A pallet robot lifts with two hollow forks that come down over its own wheeled legs. This part is the fork's long body. The same part serves left and right.

Lengths from the heel, depths from the top face, widths from the fork's middle:
- Lowered, the top face is 90 above the floor. The pallet's opening leaves 105 to the narrower side.
- The legs stand between −58 and +42, and the bogies, from 503 on, between −75 and +59. The rollers' tops are at depth 10, and rocking lifts them by 3.
- Two carriage plates support it, at −76 to −61 and +45 to +65, from 53 to 483 long. Their upper edges are at depth 6.
- A nose of bent strip, 48 high, begins at 998 with its upper edge at depth 6. It is 180 wide and narrows from 1038 to 84 at 1150.
- Load: 700 kg, spread from 26 to 1226.
- 400 a year.

The fork must be stiff but hollow, with under 7 mm for its top. A channel answers that: 6 mm S355, laser-cut and bent with an inside radius of 8. It is 180 wide like the nose, and 70 deep, which keeps it 20 off the floor.

The worst place is 483 from the heel, where the carriage plates end. The load beyond it gives about 1.58 kN m, and the channel's section modulus is 15,500 mm³, so the flange edges see 102 MPa.

The body starts 53 past the heel. There the flanges are only 24 deep, and they reach full depth 160 further on, so stiffness doesn't jump at the weld. Toward the tip they taper over 200 mm to 54 deep, which meets the nose's lower edge. The top runs on over the nose as a tongue, 2.5 mm inside its outline, which leaves a ledge for the weld.

The model, in CadQuery:

```python
"""Fork."""

import math

import cadquery as cq

FORK_L = 1150
FORK_W = 180
FORK_H = 70
FORK_T = 6
FORK_R = 8
TIP_L = 112
TIP_W = 84
NOSE_T = 5
NOSE_H = 48
NOSE_RUN = 40
FORK_FROM = 53
FORK_MITRE = 160

FLANGE_END = FORK_L - TIP_L - NOSE_RUN

half, bend = FORK_W / 2, FORK_R + FORK_T

channel = (
    cq.Workplane("XZ", origin=(0, FORK_FROM, 0))
    .polyline([
        (-half, -FORK_H),
        (-half, 0),
        (half, 0),
        (half, -FORK_H),
        (half - FORK_T, -FORK_H),
        (half - FORK_T, -FORK_T),
        (FORK_T - half, -FORK_T),
        (FORK_T - half, -FORK_H),
    ])
    .close()
    .extrude(FORK_FROM - FLANGE_END)
    .edges("|Y").edges(">>Z[-2]").fillet(FORK_R)
    .edges("|Y").edges(">Z").fillet(bend)
)

# The tip's outline, set in by half the nose's thickness
inset = NOSE_T / 2
lean = math.atan2((FORK_W - TIP_W) / 2, TIP_L)
tip_half = [
    (bend + 4 - half, FLANGE_END),
    (inset - half, FLANGE_END + NOSE_RUN / 2),
    (inset - half, FORK_L - TIP_L - inset * math.tan(lean / 2)),
    (inset * math.tan(math.pi / 4 - lean / 2) - TIP_W / 2, FORK_L - inset),
]
tip = (
    cq.Workplane("XY")
    .polyline([*tip_half, *[(-x, y) for x, y in reversed(tip_half)]])
    .close()
    .extrude(-FORK_T)
    .edges("|Z and >Y").fillet(12)
    .edges("|Z and (<X or >X)").fillet(10)
)

fork = channel.union(tip)
for end, run, depth in ((FORK_FROM, FORK_MITRE, bend + 10), (FLANGE_END, -200, FORK_T + NOSE_H)):
    mitre = (
        cq.Workplane("YZ")
        .polyline([(end + run, -FORK_H), (end, -FORK_H), (end, -depth)])
        .close()
        .extrude(half, both=True)
    )
    fork = fork.cut(mitre)

result = fork
```
